A tension spring that helps to raise a drone's landing leg needs a point to hook into on the leg, a 25 mm carbon tube with a 1 mm wall. The hook is of 0.8 mm wire and pulls with about 11 N, within 12 degrees of the tube's direction, 18.8 mm from the tube's axis. The point has to be set along the tube at assembly without drilling it, and 400 are needed a year.

Drilling is ruled out and the place must be adjustable, so this is a split ring that grips by friction. It is milled from 6061, 6 mm wide, with a 25.1 mm bore and a 29 mm outside. That leaves a wall just under 2 mm, thin enough to close on the tube.

Two ears stand opposite the spring, with a 2 mm slit between them. An M2.5 screw passes one ear and threads into the other, so no nut is needed.

On the spring's side a lug, 2 mm thick, reaches 21.5 mm from the axis. Its 2.5 mm hole lies at 18.8 mm and lets the 0.8 mm hook swing freely as the leg moves. At 11 N the lug is hardly stressed; its thickness suits the hook's bend. Corners of radius 2.5 join lug and ears to the ring.

The model, in FreeCAD:

```python
"""Collar."""

import math
import FreeCAD as App
import Part
from FreeCAD import Vector

CLEAR = {2.5: 2.9, 3: 3.4, 4: 4.5, 5: 5.5}  # clearance holes
TUBE_PLAY = 0.1
SEAT_POCKET_R = 2.5
LEG_D = 25
HOLDER_BORE = LEG_D + TUBE_PLAY
COLLAR_D = 29
COLLAR_W = 6
COLLAR_SLIT = 2
COLLAR_EAR_Y, COLLAR_EAR_T, COLLAR_SCREW_Y = 21, 10, 17.8
COLLAR_LUG_Y, COLLAR_LUG_T, COLLAR_HOOK_Y, COLLAR_HOOK_HOLE = 21.5, 2, 18.8, 2.5


def round_corner(half_width, radius, side):
    """Start on the flank, middle and end on the rim of the arc at x > 0; side is the sign of y."""
    reach = COLLAR_D / 2 + radius
    x = half_width + radius
    centre = Vector(x, side * math.sqrt(reach**2 - x**2), 0)
    flank = Vector(half_width, centre.y, 0)
    rim = centre * (COLLAR_D / 2 / reach)
    inward = (flank + rim) * 0.5 - centre
    middle = centre + inward * (radius / inward.Length)
    return flank, middle, rim


def collar_outline():
    """The spring's lug points to +y, the clamp's ears to -y."""
    lug_x, ear_x = COLLAR_LUG_T / 2, COLLAR_EAR_T / 2
    lug_flank, lug_middle, lug_rim = round_corner(lug_x, SEAT_POCKET_R, 1)
    ear_flank, ear_middle, ear_rim = round_corner(ear_x, SEAT_POCKET_R, -1)
    lug_end = Vector(lug_x, COLLAR_LUG_Y, 0)
    ear_end = Vector(ear_x, -COLLAR_EAR_Y, 0)
    side = Vector(COLLAR_D / 2, 0, 0)

    def left(p):
        return Vector(-p.x, p.y, p.z)

    return Part.Face(Part.Wire([
        Part.makeLine(lug_end, lug_flank),
        Part.Arc(lug_flank, lug_middle, lug_rim).toShape(),
        Part.Arc(lug_rim, side, ear_rim).toShape(),
        Part.Arc(ear_rim, ear_middle, ear_flank).toShape(),
        Part.makeLine(ear_flank, ear_end),
        Part.makeLine(ear_end, left(ear_end)),
        Part.makeLine(left(ear_end), left(ear_flank)),
        Part.Arc(left(ear_flank), left(ear_middle), left(ear_rim)).toShape(),
        Part.Arc(left(ear_rim), left(side), left(lug_rim)).toShape(),
        Part.Arc(left(lug_rim), left(lug_middle), left(lug_flank)).toShape(),
        Part.makeLine(left(lug_flank), left(lug_end)),
        Part.makeLine(left(lug_end), lug_end),
    ]))


outline = collar_outline()
outline.translate(Vector(0, 0, -COLLAR_W / 2))
collar = outline.extrude(Vector(0, 0, COLLAR_W))

bore = Part.makeCylinder(HOLDER_BORE / 2, 2 * COLLAR_W, Vector(0, 0, -COLLAR_W))
bore.rotate(Vector(0, 0, 0), Vector(0, 0, 1), -90)  # the seam falls in the slit
collar = collar.cut(bore)
collar = collar.cut(Part.makeBox(COLLAR_SLIT, 2 * COLLAR_EAR_Y, 2 * COLLAR_W,
                                 Vector(-COLLAR_SLIT / 2, -2 * COLLAR_EAR_Y, -COLLAR_W)))

along_x = Vector(1, 0, 0)
collar = collar.cut(Part.makeCylinder(COLLAR_HOOK_HOLE / 2, 2 * COLLAR_LUG_T,
                                      Vector(-COLLAR_LUG_T, COLLAR_HOOK_Y, 0), along_x))
collar = collar.cut(Part.makeCylinder(2.5 / 2, 2 * COLLAR_EAR_T,
                                      Vector(-COLLAR_EAR_T, -COLLAR_SCREW_Y, 0), along_x))
collar = collar.cut(Part.makeCylinder(CLEAR[2.5] / 2, COLLAR_EAR_T,
                                      Vector(0, -COLLAR_SCREW_Y, 0), along_x))

result = collar
Part.show(result)
```
